- Carries the inner bearing of a short shaft at the top of a robot's elevator. A chain sprocket sits just outboard.
- Datum: the shaft's axis, which lies across the robot.
- Bearing: 28.575 mm outside, 7.95 mm wide, with a 1.6 mm flange on the inboard side.
- Mounting: the flat front of a cross bar, 28.1 mm behind the axis. Two M5 screws come through the bar from behind, 11.2 and 23.9 mm above the axis.
- Load: about 880 N straight down.
- The sprocket's hub starts 10.9 mm outboard of the screws' plane.
- Rollers of a moving stage pass 18.9 mm ahead of the axis.
- 2 a year.

The passing rollers set the shape. The bearing alone reaches 14.3 mm ahead of the axis, so only 4.6 mm is left for a wall and clearance. I give the wall 2.4 mm and keep 2.2 mm free. The load points down, so that thin front carries little. Above and below the bearing the wall is over 5 mm.

The block is milled from 6061, 12.7 mm thick, with the seat bored 0.01 mm under the bearing's size for a light press. The flange stops the bearing, so the bore goes straight through.

The foot's flat reaches up past both screws and 12 mm below the axis. The load tips the block about that lower edge. The screws sit 35.9 and 23.2 mm above it and share the pull in that proportion, so the long foot keeps the upper screw's pull to about 880 x 28.1 x 35.9 / (35.9² + 23.2²) = 490 N. The threads are 11 mm deep in 13 mm holes: a hole of the usual 18 mm at the lower screw would break into the bearing's seat.

The part in build123d (millimetres):

```python
"""Shaft hanger. Stands out from the fixed rear bar; x points down. Its front is thin, to let the second stage's rollers by."""

import math
from build123d import *

GRID = 12.7  # hole pitch of all tubes
PITCHES = {3: 0.5, 4: 0.7, 5: 0.8, 6: 1.0}
HEX, HEX_BORE = 12.7, 12.76  # 1/2 inch hex shaft, across flats; the bar is drawn to h9, and is never over size
SEAT_TIGHT = 0.01
BEARINGS = {"626": (6, 19, 6, 0), "685": (5, 11, 5, 0), "688": (8, 16, 5, 0), "6800": (10, 19, 5, 0), "6802": (15, 24, 5, 0), "6900": (10, 22, 6, 0),
            "F695": (5, 13, 4, 1), "F696": (6, 15, 5, 1.2), "FR8": (HEX, 28.575, 7.95, 1.6), "hex": (HEX_BORE, 28.575, 7.95, 1.6), "turret": (88.9, 101.6, 6.35, 0)}


def seat(kind, tight=SEAT_TIGHT):
    return BEARINGS[kind][1] - tight


def polar(r, angle, about=(0, 0)):
    return about[0] + r * math.cos(math.radians(angle)), about[1] + r * math.sin(math.radians(angle))


def heading(a, b):
    return math.degrees(math.atan2(b[1] - a[1], b[0] - a[0]))


def wrap(circles):
    """The face inside a band laid anticlockwise round circles (x, y, r); a negative r is a hollow."""
    runs = []
    for a, b in zip(circles, [*circles[1:], circles[0]]):
        out = heading(a, b) - math.degrees(math.acos((a[2] - b[2]) / math.dist(a[:2], b[:2])))
        runs.append((polar(a[2], out, a), polar(b[2], out, b), out))
    edges = []
    for c, before, after in zip(circles, [runs[-1], *runs[:-1]], runs):
        sweep = (after[2] - before[2]) % 360 - (360 if c[2] < 0 else 0)
        if c[2]:
            edges.append(Edge.make_three_point_arc(before[1], polar(c[2], before[2] + sweep / 2, c), after[0]))
        edges.append(Edge.make_line(after[0], after[1]))
    return Face(Wire(edges))


def section(points):
    """A half section (r, z), to revolve about z."""
    return Face(Wire.make_polygon([(r, 0, z) for r, z in points]))


def disc(d, at=(0, 0)):
    return Face(Wire.make_circle(d / 2, Plane((*at[:2], 0))))


def flat(outline, thick, *cuts):
    """A plate from z = 0, with lists of faces cut through it."""
    with BuildPart() as plate:
        with BuildSketch():
            add(outline)
            for faces in cuts:
                add(faces, mode=Mode.SUBTRACT)
        extrude(amount=thick)
    return plate.part


TAP_DEEP, TAP_DRILL_DEEP = 14, 18  # tapped ends of posts and shafts
SHORT_TAP = (11, 13)  # depths of thread and core hole where there is less room


def tapped_end(d, z, way, deep=TAP_DEEP, drilled=TAP_DRILL_DEEP):
    """The room of a blind tapped hole on the z axis that starts at z and runs toward way."""
    core = (d - PITCHES[d]) / 2
    return [(0, z), (d / 2, z), (d / 2, z + way * deep), (core, z + way * deep), (core, z + way * drilled), (0, z + way * (drilled + 0.6 * core))]


REAR_BAR_X = -2.7
FIXED_BAR_Z = 856.3
CHAIN_PITCH = 6.35
SPROCKET_TEETH = 18
CHAIN_LINKS = 250
CHAIN_APART = (CHAIN_LINKS - SPROCKET_TEETH) / 2 * CHAIN_PITCH
LIFT_SHAFT = (3 * GRID, 108.5)
TOP_SHAFT = (LIFT_SHAFT[0], LIFT_SHAFT[1] + CHAIN_APART)
BAR_FRONT = REAR_BAR_X + GRID
HANGER_SCREWS = [FIXED_BAR_Z, FIXED_BAR_Z + GRID]


def bearing_block(outline, low, screws, tap, *cuts):
    """About its bearing; the foot lies on y = low, and is tapped at each x of screws."""
    with BuildPart() as block:
        add(flat(outline, GRID, disc(seat("hex")), *cuts))
        with Locations(*[Plane((x, low, GRID / 2), z_dir=(0, 1, 0)) for x in screws]):
            add(revolve(section(tapped_end(5, 0, 1, *tap)), Axis.Z, mode=Mode.PRIVATE), mode=Mode.SUBTRACT)
    return block.part


low, screws = BAR_FRONT - TOP_SHAFT[0], [TOP_SHAFT[1] - z for z in HANGER_SCREWS]

result = bearing_block(wrap([(screws[1] - 5, low + 2, 2), (12, low + 2, 2), (0, -3.3, 20), (screws[1] - 3, low + 14, 4)]), low, screws, SHORT_TAP)
```
